Inside the hollow upper arm of a robot, a cable conduit slides lengthwise through a plastic holder, and the holder needs a support. Taking the shoulder axis on the arm's machined floor as the datum, the floor has two M6 threads, 12 mm deep, 20 mm up the arm and 22 mm to each side, with free floor from 0 to 55 mm up the arm and 50 mm to each side; the holder's base, 110 mm across the arm, 32 along it and 8 thick, must sit 108 mm above the floor, centred 62 mm up the arm, on two M6 screws 96 mm apart across it. The conduit's axis lies 48 mm above that seat and may drag with 150 N along the arm, and the yearly need is 300.

The holder sits 42 mm further up the arm than the floor's threads and 108 mm above them, so a Z-shaped strip joins the two directly. It is 6 mm mild steel, laser cut and bent twice with 6 mm inside radii.

The strip is 70 mm wide, which keeps the foot inside the free floor. Only the top spreads to 112 mm, to carry the holder's base; up there it passes over whatever surrounds the foot.

The drag acts 153 mm above the middle of the foot. Across the two foot holes, the weakest section, that makes 150 × 153 / 341 mm³ = 67 MPa, which mild steel bears easily. The 6 mm thickness also gives the holder's screws a full 6 mm of thread, tapped straight into the top, so no nuts have to be held inside the arm. The foot has two 6.6 mm clearance holes.

The model, in build123d:

```python
"""Low bracket."""

import math
from typing import NamedTuple
from build123d import *

PITCH = {3: 0.5, 4: 0.7, 5: 0.8, 6: 1, 8: 1.25, 10: 1.5, 12: 1.75, 16: 2}
CLEAR = {3: 3.4, 4: 4.5, 5: 5.5, 6: 6.6, 8: 9, 10: 11, 12: 13.5, 16: 17.5}


def facing(way, x=0, y=0, z=0):
    """The plane through a point that looks along "+X", "-Y" and so on."""
    normal = [int(way[0] + "1") * (way[1] == axis) for axis in "XYZ"]
    return Plane((x, y, z), x_dir=(0, 1, 0) if way[1] == "X" else (1, 0, 0), z_dir=normal)


def corners_of(w, h):
    return [(w / 2, h / 2), (-w / 2, h / 2), (-w / 2, -h / 2), (w / 2, -h / 2)]


def pair_of(w):
    return [(-w / 2, 0), (w / 2, 0)]


class Holes(NamedTuple):
    """Like holes in a face; the plane looks out of the metal. depth: of the thread, if they have one."""

    plane: Plane
    points: list
    d: float
    depth: float
    pitch: float = 0
    through: bool = False
    sink: tuple = (0, 0)  # counterbore: diameter, depth
    reamed: bool = False

    @property
    def core(self):
        return round(self.d - self.pitch + 0.001, 1) if self.pitch else self.d

    @property
    def drilled(self):
        return self.depth + (0 if self.through else 2.5 * self.pitch)

    def places(self, lift=0):
        return [self.plane.location * Pos(u, v, lift - self.sink[1]) for u, v in self.points]

    def threads(self):
        ends = [[[*self.plane.from_local_coords((u, v, -h))] for h in (0, self.depth)] for u, v in self.points]
        return [{"male": False, "d": self.d, "pitch": self.pitch, "from": a, "to": b} for a, b in ends]


def tapped(plane, points, size, depth, through=False, pitch=None):
    return Holes(plane, points, size, depth, pitch or PITCH[size], through)


def clearing(plane, points, size, depth, sink=(0, 0)):
    return Holes(plane, points, CLEAR[size], depth, through=True, sink=sink)


class Seat(NamedTuple):
    """A round machined seat or spot face that rises from its plane. hollow: what is open in its floor."""

    plane: Plane
    d: float
    height: float
    hollow: float = 0
    lead: float = 0


class Flat(NamedTuple):
    """A machined rectangle with round corners that rises from its plane."""

    plane: Plane
    w: float
    h: float
    r: float
    height: float


CLAMP_BASE = (110, 8)
CLAMP_POINTS = pair_of(96)
BRACKET_T, BRACKET_R = 6, 6
ARM_BRACKET_WEB, ARM_BRACKET_W, ARM_BRACKET_FOOT, ARM_BRACKET_TOP = 41, 70, 34, 34
ARM_BRACKET_POINTS, ARM_CLAMP_Z = [(-22, 20), (22, 20)], 62
LOW_BRACKET_H = 108


def path_of(corners, closed=True):
    """Lines and arcs through corners (u, v) or (u, v, radius): (start, end) or (start, middle, end) for each."""
    spots, stops = [Vector(c[0], c[1]) for c in corners], []
    for k, (corner, spot) in enumerate(zip(corners, spots)):
        if len(corner) < 3 or not corner[2]:
            stops.append([spot])
            continue
        back, on = (spots[k - 1] - spot).normalized(), (spots[(k + 1) % len(spots)] - spot).normalized()
        half = math.radians(back.get_angle(on)) / 2
        reach = corner[2] / math.tan(half)
        stops.append([spot + back * reach, spot + (back + on).normalized() * (corner[2] / math.sin(half) - corner[2]), spot + on * reach])
    return joined(stops, closed)


def joined(stops, closed=True):
    pieces = []
    for k, stop in enumerate(stops):
        if len(stop) == 3:
            pieces.append(stop)
        if (closed or k + 1 < len(stops)) and (stop[-1] - stops[(k + 1) % len(stops)][0]).length > 1e-6:
            pieces.append([stop[-1], stops[(k + 1) % len(stops)][0]])
    return pieces


def edges_of(pieces):
    return [(Edge.make_three_point_arc if len(points) == 3 else Edge.make_line)(*points) for points in pieces]


def face_of(pieces):
    with BuildSketch() as sketch:
        make_face(edges_of(pieces))
    return sketch.sketch


def outline(corners):
    """A polygon with rounded corners."""
    return face_of(path_of(corners))


def turned(profile, plane=Plane.XY):
    """A profile (radius, height) revolved about the plane's z."""
    with BuildPart() as part:
        revolve(outline(profile).moved(Plane.XZ.location), Axis.Z)
    return part.part.moved(plane.location)


def raised(sketch, plane, amount, taper=0, edge=0):
    """A sketch extruded from a plane, forward or back, with draft and a rounded far edge."""
    way = plane.z_dir * math.copysign(1, amount)
    with BuildPart() as part:
        extrude(sketch.moved(plane.location), abs(amount), way, taper=taper)
        if edge:
            fillet(part.faces().sort_by(Axis((0, 0, 0), way))[-1].edges(), edge)
    return part.part


def slab(w, h, r=0, at=(0, 0)):
    return outline([(u + at[0], v + at[1], r) for u, v in corners_of(w, h)])


def cutters(feature):
    """What a machined feature takes away."""
    if isinstance(feature, Seat):
        r, top, lead = feature.d / 2, feature.height, feature.lead
        return [turned([(0, 0), (r, 0), *([(r, top - lead), (r + lead, top)] if lead else [(r, top)]), (0, top)], feature.plane)]
    if isinstance(feature, Flat):
        return [raised(slab(feature.w, feature.h, feature.r), feature.plane, feature.height)]
    over, (sink_d, sink) = 3, feature.sink
    steps = [(sink_d / 2, over), (sink_d / 2, -sink), (feature.d / 2, -sink)] if sink else [(feature.d / 2, over)]
    end = -feature.depth - over * feature.through
    steps += [(feature.d / 2, end)]
    if feature.pitch and not feature.through:
        steps += [(feature.core / 2, end), (feature.core / 2, -feature.drilled)]
    tool = turned([(0, over), *steps, (0, steps[-1][1])])
    return [tool.moved(feature.plane.location * Pos(u, v)) for u, v in feature.points]


def machine(*features):
    """Cuts seats, flats and holes into the part that is being built."""
    add([tool for feature in features for tool in cutters(feature)], mode=Mode.SUBTRACT)


def folded(line, t, r, half):
    """Sheet of thickness t along a middle line (x, z), bent with inside radius r, to half on each side in y."""
    corners = [line[0], *[(*p, r + t / 2) for p in line[1:-1]], line[-1]]
    with BuildPart() as part:
        with BuildSketch(Plane.XZ):
            trace(edges_of(path_of(corners, False)), line_width=t)
        extrude(amount=half, both=True)
    return part.part


def arm_bracket_line(height):
    return [(ARM_BRACKET_WEB - ARM_BRACKET_FOOT, BRACKET_T / 2), (ARM_BRACKET_WEB, BRACKET_T / 2), (ARM_BRACKET_WEB, height - BRACKET_T / 2), (ARM_BRACKET_WEB + ARM_BRACKET_TOP, height - BRACKET_T / 2)]


ARM_BRACKET_HOLES = clearing(facing("+Z", z=BRACKET_T), [(v, u) for u, v in ARM_BRACKET_POINTS], 6, BRACKET_T)
ARM_BRACKET_WING = 24


def arm_clamp_taps(height):
    return tapped(Plane((ARM_CLAMP_Z, 0, height), x_dir=(0, 1, 0), z_dir=(0, 0, 1)), CLAMP_POINTS, 6, BRACKET_T, True)


height = LOW_BRACKET_H

with BuildPart() as part:
    add(folded(arm_bracket_line(height), BRACKET_T, BRACKET_R, ARM_BRACKET_W / 2))
    add(raised(slab(ARM_BRACKET_WING, CLAMP_BASE[0] + 2, at=(ARM_BRACKET_WEB + ARM_BRACKET_TOP - ARM_BRACKET_WING / 2, 0)), Plane.XY.offset(height), -BRACKET_T))
    machine(ARM_BRACKET_HOLES, arm_clamp_taps(height))

result = part.part
```
